This piece closes the front of a servo motor and carries it on a robot's wrist: four M6 screws on a 60 mm square, fitted from the motor's side, a 38 mm centring bore, and gear oil to be kept out by a 37 × 2.5 mm O-ring and a 15 × 25 × 5 mm shaft seal. Measured back from the mounting face, it holds a 35 × 10 mm bearing from 4.5 to 14.5 mm, with a 24 mm circlip turning just ahead; a 60 mm brake on a face at 17 mm (54 mm circle: M3 screws at 45, 165 and 285°, 3 mm dowel at 90°), whose 34.94 × 2.03 mm nose centres in the bearing's seat and clamps the outer ring through a 0.5 mm shim; the brake's 5.4 × 4 mm lead socket, glued in from 30 to 38.5 mm, 15.2 mm left of the shaft's axis and 30.8 mm below it; and the motor housing at 44.5 mm (spigot 63.96 × 2.5 mm; 71 mm circle: M4 threads 30° above and below the horizontal on both sides, 3 mm dowel at 22°). Left and right are as seen from the wrist, and angles run anticlockwise from the right. The bearing brings 700 N radially and up to 393 N forwards, the brake up to 4.1 N m, and 3,000 are needed a year.

Bearing, seal, brake and housing must share one axis, so one piece carries all four seats. At 3,000 a year I die-cast it in A380 and machine only the seats, faces and holes.

- **Flange:** 75 mm square and 11.5 thick. Behind it the body is fluted round each M6 screw, so heads and key have room.
- **Pilot:** 9.2 mm long, enough to house the seal, with a tapered tip to find the bore.
- **O-ring groove:** 38 to 46 mm, 1.9 deep, which squeezes the cord by 24%. The M4 counterbores lie outside it, so oil can't enter through them.
- **Bearing seat:** 34.98 mm, slightly tight, against a shoulder. A 30 mm recess ahead clears the circlip. The seat runs back to the brake face, so the brake's nose centres in it.
- **Brake face:** four cast ribs back its three screws and dowel.

Bays behind the flats keep the walls even, the bottom one takes the brake's socket, and the room has 1.5° of draft. About 2.5 mm of wall is left between the spigot bore and the flutes.

The model, in CadQuery:

```python
"""Front shield, built about z, the shaft's axis.

z = 0 is the mounting face and z grows toward the wrist, so what the brief measures back from that face is negative here.
Seen from the wrist, x points right and y up.
"""

import math
import cadquery as cq

FLANGE, FLANGE_T, FLANGE_R = 75, 11.5, 7.5
MOUNT_PITCH, MOUNT_HOLE, SPOT_D, SPOT_DEPTH = 60, 7, 11.5, 0.3  # M6 bolts of the wrist housing
BODY, FLUTE_R, EDGE_R = 72, 7.7, 2  # the flutes are centred on the mounting holes
FRONT_L = 44.5
FRONT_SEAM = -FRONT_L
TIE_CIRCLE, TIE_ANGLE, TIE_HOLE, TIE_SINK = 71, 30, 4.5, 7.5  # ISO 4762 M4
FRONT_SINK_DEPTH = 9
SPIGOT_D = 64
RECESS_DEPTH = 2.8
DOWEL_D = 3
DOWEL_L = 8
DOWEL_IN = 5
DOWEL_PLAY = 0.1
LEAD_IN = 0.5
STOCK, CAST_R = 0.5, 0.8  # left on the die casting for machining, and its inside corners
BAY_ACROSS = 66.4
BAY_R = 2.5
FRONT_BAYS = (22, 39.2)
PILOT_D, PILOT_LAND, PILOT_L, PILOT_TIP = 38, 5.5, 9.2, 36
RING_GROOVE_D, RING_GROOVE_DEPTH = 46, 1.9
FLANGE_CHAMFER, MOUTH_CHAMFER = 0.4, 0.3  # break the flange face's rim, and the mouths of its holes and groove
SEAL_D = 25
SEAL_FLOOR = 3.7
SEAL_LIP_D = 20
FRONT_BEARING, FRONT_BEARING_AT = (17, 35, 10, 22.8, 23.2), -14.5  # 6003: bore, outside, width, parting of the rings
FRONT_SHOULDER = FRONT_BEARING_AT + FRONT_BEARING[2]
RING_FIT = 0.02
CLIP_ROOM_D, CLIP_ROOM_END = 30, -0.5
FRONT_ROOM_D, FRONT_WALL, FRONT_BOSS_D, FRONT_RIB, BRAKE_SEAT_D = 63, 4, 42, (10, 4.5), 61
FLANGE_DRAFT, FRONT_DRAFT, FRONT_ROOM_DRAFT, POCKET_DRAFT = 1.4, 0.85, 1.5, 2.5
FRONT_ROOT, FRONT_BLEND = 72.6, 1.6  # across the flats at the flange, and the radius by which the flutes run into it
BRAKE_FACE = -17
BRAKE_CIRCLE = 54
BRAKE_DOWEL_ANGLE = 90
BRAKE_SCREW_ANGLES = range(45, 360, 120)
BRAKE_THREAD = 7
BRAKE_DRILL = 8.2
OUTERMOST = ">X or <X or >Y or <Y"


def polar(radius, angle):
    return radius * math.cos(math.radians(angle)), radius * math.sin(math.radians(angle))


TIE_POINTS = [polar(TIE_CIRCLE / 2, side + way * TIE_ANGLE) for side in (0, 180) for way in (-1, 1)]
FRONT_DOWEL = polar(TIE_CIRCLE / 2, 22)  # lets this shield fit one way only
BRAKE_SCREW_POINTS = [polar(BRAKE_CIRCLE / 2, a) for a in BRAKE_SCREW_ANGLES]
BRAKE_DOWEL_POINT = polar(BRAKE_CIRCLE / 2, BRAKE_DOWEL_ANGLE)


def round_piece(points):
    """A round piece from its half section, in (diameter, z) pairs."""
    return cq.Workplane("XZ").polyline([(d / 2, z) for d, z in points]).close().revolve(360, (0, 0, 0), (0, 1, 0))


def blind_hole(d, depth, core=None, core_depth=None):
    """A hole up from z = 0 with its drill point; a tapped or reamed one has its core drilled deeper."""
    core, core_depth = core or d, core_depth or depth
    step = [(d, depth), (core, depth)] if core < d else []
    return round_piece([(0, 0), (d, 0), *step, (core, core_depth), (0, core_depth + core / 2 * math.tan(math.radians(20)))])


def fluted_outline(across):
    """The body's section; drafted castings grow evenly all round."""
    grown = (across - BODY) / 2
    flat = MOUNT_PITCH - 2 * (FLUTE_R - grown)
    return (
        cq.Sketch()
        .rect(across, flat)
        .rect(flat, across)
        .clean()
        .vertices(f"not({OUTERMOST})")
        .fillet(FLUTE_R - grown)
        .reset()
        .vertices(OUTERMOST)
        .fillet(EDGE_R + grown)
        .reset()
    )


def octagon(across, flat):
    return cq.Sketch().rect(across, across).vertices().chamfer((across - flat) / 2).reset()


def room_outline(d, bays):
    """A shield's room: round, with a bay behind each flat; bays are their widths at the sides, and at top and bottom."""
    return (
        cq.Sketch()
        .circle(d / 2)
        .rect(BAY_ACROSS, bays[0])
        .rect(bays[1], BAY_ACROSS)
        .clean()
        .vertices(f"not({OUTERMOST})")
        .fillet(1)
        .reset()
        .vertices(OUTERMOST)
        .fillet(BAY_R)
        .reset()
    )


def lean(angle, depth):
    return depth * math.tan(math.radians(angle))


def room_core(outline, draft, depth, boss_d, high, rib, rib_angles):
    """A shield's room from its mouth at z = 0, round the bearing's boss and its ribs (width at the boss, width at the wall)"""
    boss = cq.Solid.makeCone(boss_d / 2, boss_d / 2 + lean(POCKET_DRAFT, high), high, cq.Vector(0, 0, depth - high))
    core = cq.Workplane("XY").placeSketch(outline).extrude(depth, taper=draft).cut(boss)
    core = core.faces(">Z").edges().fillet(CAST_R)
    root, tip = rib
    web = (
        cq.Workplane("XY")
        .polyline([(boss_d / 2 - 3, root / 2), (boss_d / 2 - 3, -root / 2), (BODY / 2, -tip / 2), (BODY / 2, tip / 2)])
        .close()
        .extrude(high, taper=POCKET_DRAFT)
        .rotate((0, 0, 0), (1, 0, 0), 180)
        .translate((0, 0, depth))
    )
    for angle in rib_angles:
        core = core.cut(web.rotate((0, 0, 0), (0, 0, 1), angle))
    return core


def flute_blend(outline, taper, flute_r, radius):
    """A low plinth on z = 0, by which the flutes run out into a flange."""
    blend = cq.Workplane("XY").placeSketch(outline).extrude(radius, taper=taper)
    flute = (
        cq.Workplane("XY")
        .box(20 + 2 * flute_r, 20 + 2 * flute_r, 2 * radius, centered=(True, True, False))
        .edges("|Z")
        .fillet(flute_r)
        .faces("<Z")
        .edges()
        .fillet(radius)
    )
    middle = MOUNT_PITCH / 2 + 10
    for x in (-middle, middle):
        for y in (-middle, middle):
            blend = blend.cut(flute.translate((x, y, 0)))
    return blend


def flange_outline():
    """The flange where it is widest, at the die's parting."""
    return cq.Sketch().rect(FLANGE + 0.2, FLANGE + 0.2).vertices().fillet(FLANGE_R).reset()


def front_casting():
    """The front shield as it leaves the die, but still solid where its round holes are machined."""
    pads_top, mouth = BRAKE_FACE - STOCK, FRONT_SEAM - STOCK
    rise = -FRONT_WALL - pads_top
    body_l = -mouth - FLANGE_T

    # flange and body are drawn standing on the flange, then turned over
    flange = (
        cq.Workplane("XY", origin=(0, 0, -STOCK))
        .placeSketch(flange_outline())
        .extrude(FLANGE_T + STOCK, taper=FLANGE_DRAFT)
        .faces(">Z")
        .edges()
        .fillet(0.8)
    )
    body = (
        cq.Workplane("XY", origin=(0, 0, FLANGE_T))
        .placeSketch(
            fluted_outline(FRONT_ROOT),
            fluted_outline(FRONT_ROOT - 2 * lean(FRONT_DRAFT, body_l)).moved(cq.Location(cq.Vector(0, 0, body_l))),
        )
        .loft(ruled=True)
    )
    blend = flute_blend(octagon(BODY - 1, BODY - 10), 40, FLUTE_R - 0.2, FRONT_BLEND).translate((0, 0, FLANGE_T))
    casting = flange.union(body).union(blend).rotate((0, 0, 0), (1, 0, 0), 180)

    casting = casting.union(
        round_piece([(0, STOCK), (PILOT_D + 1.8, STOCK), (PILOT_D + 1.2, PILOT_LAND), (PILOT_TIP + 1.2, PILOT_L + STOCK), (0, PILOT_L + STOCK)])
    )
    room = room_core(
        room_outline(FRONT_ROOM_D, FRONT_BAYS), FRONT_ROOM_DRAFT, -FRONT_WALL - mouth, FRONT_BOSS_D, rise,
        FRONT_RIB, (*BRAKE_SCREW_ANGLES, BRAKE_DOWEL_ANGLE),  # the ribs carry the brake
    )
    return casting.cut(room.translate((0, 0, mouth)))


FRONT_BORE = [(SPIGOT_D + 2 * LEAD_IN, FRONT_SEAM), (SPIGOT_D, FRONT_SEAM + LEAD_IN), (SPIGOT_D, FRONT_SEAM + RECESS_DEPTH), (BRAKE_SEAT_D, FRONT_SEAM + RECESS_DEPTH),
              (BRAKE_SEAT_D, BRAKE_FACE), (FRONT_BEARING[1] + 2 * LEAD_IN, BRAKE_FACE), (FRONT_BEARING[1] - RING_FIT, BRAKE_FACE + LEAD_IN), (FRONT_BEARING[1] - RING_FIT, FRONT_SHOULDER),
              (CLIP_ROOM_D, FRONT_SHOULDER), (CLIP_ROOM_D, CLIP_ROOM_END), (SEAL_LIP_D, CLIP_ROOM_END)]
SEAL_BORE = [(SEAL_D + 0.6, PILOT_L), (SEAL_D, PILOT_L - 0.8), (SEAL_D, SEAL_FLOOR), (SEAL_LIP_D, SEAL_FLOOR)]
PILOT = [(PILOT_TIP - 0.6, PILOT_L), (PILOT_TIP, PILOT_L - 0.3), (PILOT_D, PILOT_LAND)]


def flange_face(body):
    return max(body.faces("|Z").vals(), key=lambda f: f.Area())


shield = front_casting().intersect(
    round_piece([(2 * FLANGE, FRONT_SEAM), *FRONT_BORE, *SEAL_BORE[::-1], *PILOT, (PILOT_D, -RING_GROOVE_DEPTH), (RING_GROOVE_D, -RING_GROOVE_DEPTH), (RING_GROOVE_D, 0), (2 * FLANGE, 0)])
)
shield = shield.cut(
    cq.Workplane("XY").rarray(MOUNT_PITCH, MOUNT_PITCH, 2, 2).circle(MOUNT_HOLE / 2).extrude(-FLANGE_T)
)
shield = shield.cut(
    cq.Workplane("XY", origin=(0, 0, SPOT_DEPTH - FLANGE_T)).rarray(MOUNT_PITCH, MOUNT_PITCH, 2, 2).circle(SPOT_D / 2).extrude(-2)
)
shield = (
    shield.copyWorkplane(cq.Workplane("XY"))
    .pushPoints(TIE_POINTS)
    .cboreHole(TIE_HOLE, TIE_SINK, FRONT_SINK_DEPTH, FRONT_L)
)

dowel_hole = blind_hole(DOWEL_D + DOWEL_PLAY, DOWEL_L - DOWEL_IN + 1)
shield = shield.cut(dowel_hole.translate((*FRONT_DOWEL, FRONT_SEAM)))
shield = shield.cut(dowel_hole.translate((*BRAKE_DOWEL_POINT, BRAKE_FACE)))
screw_hole = blind_hole(3, BRAKE_THREAD, 2.5, BRAKE_DRILL)
for point in BRAKE_SCREW_POINTS:
    shield = shield.cut(screw_hole.translate((*point, BRAKE_FACE)))

shield = shield.newObject(flange_face(shield).outerWire().Edges()).chamfer(FLANGE_CHAMFER)
shield = shield.newObject([e for w in flange_face(shield).innerWires() for e in w.Edges()]).chamfer(MOUTH_CHAMFER)

result = shield
```
